- Encloses a robot wrist's drives; students touch it. No drive load. 20 a year.
- Datum: pitch axis on the outer face of a 10 mm back plate; X right and tool toward -Y as seen from that side, Z the depth into the wrist.
- Plate outline: X ±41.7, round top of radius 41.7 about (0, 64), lobe of radius 35.7 about (-23, 39), bottom at Y -54. M3 threads in its edge at Y -21 (left) and 40 (right), Z 5.
- An aluminium floor closes the bottom: Y -54 to -44, X ±40.7, to Z 98.7. M3 threads at Y -49: left, Z 16 and 91; right, Z 70.
- Inside: a 40 mm square motor at (0, 66), with its brake ending at Z 95.5; a terminal block, 25 mm wide, at (-38, 34).
- An M16 cable gland passes the right wall at Y 28, Z 39. Inside, its cable has a loop of slack, a clamp on the floor and plugs in the terminal block.
- It must come off without disturbing the drives.

One deep shell, open toward the plate and at the bottom, slides off the finished wrist in a single move, for which the cable has slack. It then hangs on that cable until the clamp is undone, the plugs are drawn, and the gland's locknut is off, so that gland and plugs come out through their hole. I print it in PETG and paint it. At 20 a year a mould for a shell 102 mm deep isn't worth its cost.

The depth comes from the motor: 99 mm inside leaves 3.5 mm behind the brake. The round top clears the motor's corners. The lobe is there for the terminal block, which reaches X = -50.5, well past the straight wall.

Walls are 3 mm. Where they lap the plate they thin to 2 mm, which leaves a step that rests on the plate and a gap of 0.3 mm round its edge. Five 3.4 mm holes match the threads in plate and floor, and a 16.5 mm hole takes the gland. Except along the bottom, the outer edges of the closed face have a 2 mm radius for the hand.

CAD program (CadQuery, mm):

```python
"""Wrist cover. X and Y are the brief's, but Z runs the other way: the back plate's outer face is at Z 70, and the brief's depth is 70 - Z."""

import math
import cadquery as cq

CLEAR = {2.5: 2.9, 3: 3.4, 4: 4.5, 5: 5.5, 6: 6.6}
WALL = 3
RIM = 2
SMALL_FITTING_THREAD = 16
WRIST_HALF, WRIST_BOTTOM, WRIST_CROWN, LOBE_AT, LOBE_R = 44, -54, 64, (-23, 39), 38
WRIST_SIDE, WRIST_BACK, WRIST_EDGE_R, LOBE_BLEND = -32, 70, 2, 4
WRIST_SEAT = 60
FLOOR_T = 10
FLOOR_MID = WRIST_BOTTOM + FLOOR_T / 2
# (y, z) of the holes in the left and right walls
LEFT_RIM = [(-21, 65), (FLOOR_MID, -21), (FLOOR_MID, 54)]
RIGHT_RIM = [(40, 65), (FLOOR_MID, 0)]
WRIST_FITTING = (28, 31)

# Centres of the blends between the lobe and the crown, and the lobe and the left side
CROWN_C = cq.Vector(0, WRIST_CROWN)
LOBE_C = cq.Vector(*LOBE_AT)
crown_reach, lobe_reach = WRIST_HALF + LOBE_BLEND, LOBE_R + LOBE_BLEND
span = (LOBE_C - CROWN_C).Length
along = (LOBE_C - CROWN_C).normalized()
a = (crown_reach**2 - lobe_reach**2 + span**2) / (2 * span)
UPPER_BLEND = CROWN_C + along * a + cq.Vector(along.y, -along.x) * math.sqrt(crown_reach**2 - a**2)
LOWER_BLEND = cq.Vector(
    -crown_reach,
    LOBE_C.y - math.sqrt(lobe_reach**2 - (crown_reach + LOBE_C.x) ** 2),
)


def toward(centre, target, r):
    """The point at distance r from centre, on the way to target."""
    return centre + (target - centre).normalized() * r


def wrist_outline(inset, z):
    half, lobe = WRIST_HALF - inset, LOBE_R - inset
    return (
        cq.Workplane("XY", origin=(0, 0, z))
        .moveTo(-half, WRIST_BOTTOM)
        .lineTo(half, WRIST_BOTTOM)
        .lineTo(half, WRIST_CROWN)
        .threePointArc((0, WRIST_CROWN + half), toward(CROWN_C, UPPER_BLEND, half))
        .tangentArcPoint(toward(LOBE_C, UPPER_BLEND, lobe), relative=False)
        .tangentArcPoint(toward(LOBE_C, LOWER_BLEND, lobe), relative=False)
        .tangentArcPoint((-half, LOWER_BLEND.y), relative=False)
        .close()
    )


def wall_holes(side, places, d):
    """Holes through the right (1) or left (-1) wall, that start clear of its face."""
    return (
        cq.Workplane("YZ", origin=(side * (WRIST_HALF + 2), 0, 0))
        .pushPoints(places)
        .circle(d / 2)
        .extrude(-side * (WALL + 2))
    )


result = (
    wrist_outline(0, WRIST_SIDE)
    .extrude(WRIST_BACK - WRIST_SIDE)
    .faces("<Z")
    .edges("not <Y")
    .fillet(WRIST_EDGE_R)
    .cut(wrist_outline(WALL, WRIST_SIDE + WALL).extrude(WRIST_BACK - WRIST_SIDE - WALL))
    .cut(wrist_outline(RIM, WRIST_SEAT).extrude(WRIST_BACK - WRIST_SEAT))
    .cut(wall_holes(-1, LEFT_RIM, CLEAR[3]))
    .cut(wall_holes(1, RIGHT_RIM, CLEAR[3]))
    .cut(wall_holes(1, [WRIST_FITTING], SMALL_FITTING_THREAD + 0.5))
)
```
